Garnet is sucked into our waterjet mixing body through a hose, and this is the fitting between the two. The hose is 3/8 inch outside and 1/4 inch (6.35 mm) inside, pushed on by hand.

The body offers an M7 × 0.75 thread, 9 mm deep in a flat-bottomed Ø6.25 hole of 10.5 mm, at the bottom of a Ø9.5 spot face that is up to 5 mm deep on one side, and behind it a Ø4 passage that the garnet must enter without a step. Count on 20 N of hose pull in any direction, acting at the far end of the fitting. It stands in water and grit, and should be cheap enough to replace when the bore wears. We need 40 a year for new heads.

A Ø4 bore right through matches the passage, but a fitting that ends with its thread stops 2.5 mm short of it, so garnet crosses a Ø6.25 pocket and meets a ledge 1.1 mm high. The thread's end therefore carries a plain Ø6 nose, 2.3 mm long and with the same bore, which leaves a gap of only 0.2 mm. Round the bore I turn a one-piece barb from 316 bar, which stands the water and needs one simple lathe job, plus the flats below.

The M7 thread is 8 mm long, 1 mm short of the tapped depth, so the collar seats before the thread bottoms. The collar is Ø9, free in the Ø9.5 spot face, and its far side gives the hose a stop at 10 mm. A round collar gives a spanner no hold, to tighten the fitting or to get a worn one out, so it has two flats, 8 mm across, on its last 4 mm, which stand clear of the body. The lock nut above leaves a spanner's jaw only 2 mm beside them, so a worn fitting is changed with the mixing body taken off, as for a new orifice. The barb is Ø7, 0.65 mm over the hose's bore, with a Ø6.2 root behind it where the hose can close in again. Its nose tapers to Ø5.6 so that the hose starts by hand.

The weakest place is the thread's undercut, Ø5.9 over Ø4. 20 N at 20.5 mm gives 410 N mm on 15.9 mm³, or 26 MPa. That is far below what 316 stands.

CAD program (FreeCAD, mm):

```python
"""Abrasive inlet."""

import FreeCAD as App
import Part
from FreeCAD import Vector

EDGE = 0.5  # lead-in chamfer
INLET_L = 20
INLET_D = 9
INLET_THREAD = 7
INLET_THREAD_L = 8
INLET_BORE = 4
INLET_NOSE_D, INLET_NOSE_L = 6, 2.3  # brings the bore to 0.2 from the body's passage
INLET_AF, INLET_AF_FROM = 8, 6  # spanner flats, clear of the body
BARB_FROM, BARB_AT, BARB_D, BARB_ROOT_D = 10, 15, 7, 6.2  # for a hose of 1/4 inch bore


def corners(profile):
    """The (radius, height) points of a turned section, with its chamfers cut."""
    points = [Vector(p[0] / 2, 0, p[1]) for p in profile]
    out = []
    for k, (point, given) in enumerate(zip(points, profile)):
        if len(given) == 2:
            out.append(point)
        else:
            out += [point + (other - point).normalize() * given[2] for other in (points[k - 1], points[(k + 1) % len(points)])]
    return out


def section(profile):
    points = corners(profile)
    return Part.Face(Part.makePolygon(points + points[:1]))


def groove(d, floor, start, end):
    return [(d, start), (floor, start), (floor, end), (d, end)]


ABRASIVE_INLET = [
    (INLET_BORE, -INLET_THREAD_L - INLET_NOSE_L), (INLET_NOSE_D, -INLET_THREAD_L - INLET_NOSE_L), (INLET_NOSE_D, -INLET_THREAD_L),
    (INLET_THREAD, EDGE - INLET_THREAD_L), *groove(INLET_THREAD, INLET_THREAD - 1.1, -1.1, 0)[:3], (INLET_D, 0),
    (INLET_D, BARB_FROM, 0.3), *groove(BARB_D, BARB_ROOT_D, BARB_FROM, BARB_AT)[1:], (BARB_D, BARB_AT + 1.5), (BARB_ROOT_D - 0.6, INLET_L),
    (INLET_BORE, INLET_L, 0.3)]
profile = ABRASIVE_INLET

piece = section(profile).revolve(Vector(0, 0, 0), Vector(0, 0, 1), 360)

# two flats for a spanner
flat = Part.makeBox(INLET_D, INLET_D, INLET_L, Vector(INLET_AF / 2, -INLET_D / 2, INLET_AF_FROM))
piece = piece.cut(flat)
piece = piece.cut(flat.rotated(Vector(0, 0, 0), Vector(0, 0, 1), 180))

result = piece.removeSplitter()
Part.show(result)
```
